Each leg of a small rolling conveyor is a hollow aluminium post that stands on a castor. This part joins the two. Datum: the post's axis and the castor's top face.

- The castor's top plate is 76 × 92 with four Ø6.6 holes at (±28, ±38). M6 screws with heads 10.5 wide go in from above.
- The post is 64 mm square, centred, and stands on this part.
- A 40 mm square steel plug, 50 long, fits inside the post, whose bore is 40.5 square, and must be fixed to this part for good. The plug's lower edges have a 3 mm bevel for a weld.
- Load: 250 N down. When the wheel catches a sill, 250 N acts sideways at the floor, 100 below the datum, along y.
- Nothing should stick out past the castor's plate, where feet and trolleys pass.
- Damp floors. 800 a year.

The plug has to become one with the plate, so both are steel and are welded: the plate is laser cut from 5 mm S235, and the pair is zinc plated afterwards, which also protects the weld. The weld fills the bevel round the plug's foot and is dressed flush before plating: the post leaves only 0.25 mm on each side of the plug, so a fillet there would hold it off the plate.

The outline copies the castor's plate, 76 × 92 with 8 mm corners, so no edge stands out.

The sideways knock is the worst load. 250 N at 100 mm is 25 Nm, or 330 N on the screws, which are 76 mm apart. They pull 18 mm outside the plug's face. That gives 5.9 Nm on a section 76 × 5, about 19 MPa.

The screw heads lie just outside the post: 38 - 5.25 = 32.75 mm from the middle, against the post's 32. The post therefore stands flat on the plate, and the screws can be reached with it in place.

CAD program (CadQuery, mm):

```python
"""Castor plate."""

import cadquery as cq

CLEAR = {2: 2.4, 2.5: 2.9, 3: 3.4, 4: 4.5, 5: 5.5, 6: 6.6, 8: 9, 12: 13.5, 16: 17.5}


def corners_of(across, along):
    return [(a * across / 2, b * along / 2) for a, b in ((-1, -1), (1, -1), (1, 1), (-1, 1))]


CASTOR = dict(plate=(76, 92), t=5, bolts=corners_of(56, 76))


def make_plate(size, radius, t, *drilled):
    """A flat plate on z = 0, with holes as (diameter, points)."""
    plate = cq.Workplane("XY").box(*size, t, centered=(True, True, False)).edges("|Z").fillet(radius)
    for d, points in drilled:
        plate = plate.cut(cq.Workplane("XY").pushPoints(points).circle(d / 2).extrude(t))
    return plate


result = make_plate(CASTOR["plate"], 8, CASTOR["t"], (CLEAR[6], CASTOR["bolts"]))
```
